Heat from a 72 × 42 mm, 48 W film bonded below must spread into a 71 × 47 block clamped above, at up to 100 °C. Datum: centre of the top face, y rearwards, z up. M3 screws enter from above at (-21, 7.5) and (21, -7.5), reaching 4.5 mm, and at (±44.5, ±14), reaching 7.5, where 6 mm standoffs rest on the part and the screws hold it up against 100 N. A gasket with a 73 × 49 window seals the top, and spills inside it must not get through. From below, M3 screws reach 4.7 mm at (±24, ±24.3) for a heat sink 55 wide, and 4.5 at (-39.2, 6) for a safety fuse; a temperature sensor has an M3 stud 4.5 long. Make 5,000 a year, with little mass to heat.

6061-T6 spreads heat well, takes M3 threads and comes as flat bar, which is sawn, skimmed flat on both faces, drilled, tapped and anodised. Flat faces matter, since heat crosses at the film and at the block.

The size is 96 × 55 × 8 mm. The length leaves 3.5 mm beyond the standoff screws' centres, and the width matches the heat sink. The thickness follows from the threads: 6 mm of M3, twice the diameter, drilled 6.75 deep at full diameter, plus 0.75 for the point of a 118° drill, leaves 0.5 mm of solid metal. So the block's holes, which lie inside the gasket's window, cannot leak.

The four standoff holes go right through, because they lie outside the window. The sensor screws into the middle of the front edge at half thickness, close to the block but clear of the film.

The part in OpenSCAD (millimetres):

```openscad
// Heating plate.

$fn = 96;
eps = 0.01;

function four(x, y) = [for (j = [-1, 1], i = [-1, 1]) [i * x, j * y]];

PITCH_X = 14;
PITCH_Y = 15;
BLOCK_SCREWS = [for (s = [-1, 1]) [s * 1.5 * PITCH_X, -s * PITCH_Y / 2]];
PLATE_SCREWS = four(44.5, 14);
PLATE_L = 96;
PLATE_W = 55;
PLATE_T = 8;
// blind, so that no spill gets through the plate
M3_DEPTH = 6;
M3_DRILL = 2.5;
M3_DRILLED = 6.75;
SINK_SCREWS = four(24, 24.3);
SENSOR = [0, -PLATE_W / 2, -PLATE_T / 2];
CUTOUT_SCREW = [-39.2, 6];
TAPPED_BELOW = concat(SINK_SCREWS, [CUTOUT_SCREW]);

// M3 thread and its drilled core, going up from the origin
module blind() {
    translate([0, 0, -eps]) {
        cylinder(r = 1.5, h = M3_DEPTH + eps);
        cylinder(d = M3_DRILL, h = M3_DRILLED + eps);
    }
}

module plate() {
    difference() {
        translate([-PLATE_L / 2, -PLATE_W / 2, -PLATE_T])
            cube([PLATE_L, PLATE_W, PLATE_T]);

        for (at = PLATE_SCREWS)
            translate([at.x, at.y, -PLATE_T - eps])
                cylinder(r = 1.5, h = PLATE_T + 2 * eps);

        for (at = BLOCK_SCREWS)
            translate([at.x, at.y, 0])
                rotate([180, 0, 0])
                    blind();

        for (at = TAPPED_BELOW)
            translate([at.x, at.y, -PLATE_T])
                blind();

        translate(SENSOR)
            rotate([-90, 0, 0])
                blind();
    }
}

plate();
```
